- Job: one of four arms of a 5 kg drone. It carries two motors, one above the other, and houses their speed controllers, whose heat must pass through it to the air.
- All distances run outward from the aircraft's centre along the arm.
- Root: a split clamp of 30 mm bore holds the arm out to 42. The arm's end butts on a flange at 16.5. A 2.9 mm screw enters from above at 36.
- Tip: a motor block of 30 mm bore reaches from 394 to 456. Pegs of 3.7 mm enter 3 mm deep from above and below at 398 and keep the motors upright.
- Inside: two controllers with a plate between them, 14.8 x 20 mm together with 2 mm corner radii, slide in from the tip. Above and below them the plate ends in curved flanges, which spring against the arm's bore on thermal paste and pass it the heat.
- Load: 43 N upward at 425, bending the tip no more than 2 mm.
- Mass: 90 g at most. The workshop can't cut carbon fibre.
- 120 a year.

The controllers settle the bore and the lift settles the wall. With its rounded corners the pair needs 23.3 mm, and the flanges, 0.8 thick on 0.05 of paste, make that 25; a tube 30 mm outside with a 0.7 wall leaves 28.6.

The clamp's mouth sees 43 x 383 = 16.5 N m. Over a section modulus of 461 mm³ that is 36 MPa, and the tip bends 1.6 mm. The root screw's hole lies 6 mm inside the clamp; even three times the stress there, 107 MPa, is easy for 7075-T6. Aluminium also conducts the controllers' heat.

The tube is sawn to 439.5 mm, from the flange at its root to the block's outer face, and weighs 79 g.

It has two cross holes, each drilled through both walls: 3 mm at 19.5 from the root end, and 4 mm at 381.5 for the pegs. Both are drilled in one jig, because any twist between them would lean the motors over.

The model, in CadQuery:

```python
"""Arm tube. x runs outward from its root end, which lies 16.5 from the aircraft's centre; z points up."""

import cadquery as cq

MOTOR_R = 425
TUBE_D, TUBE_WALL = 30, 0.7
TUBE_FROM, TUBE_TO = 16.5, 456
CROSS_BOLT = (36, 19)
ROOT_SCREW, ROOT_HOLE = CROSS_BOLT[0], 3  # a screw clocks each arm and keeps it in
PEG_HOLE = 4
BLOCK_L = 62
SADDLE_T = 8
BLOCK_PEG = (BLOCK_L - SADDLE_T) / 2
TUBE_HOLES = ((ROOT_SCREW - TUBE_FROM, ROOT_HOLE), (MOTOR_R - BLOCK_PEG - TUBE_FROM, PEG_HOLE))

tube = (
    cq.Workplane("YZ")
    .circle(TUBE_D / 2)
    .circle(TUBE_D / 2 - TUBE_WALL)
    .extrude(TUBE_TO - TUBE_FROM)
)
for x, diameter in TUBE_HOLES:
    tube = tube.cut(
        cq.Workplane("XY").center(x, 0).circle(diameter / 2).extrude(TUBE_D, both=True)
    )

result = tube
```
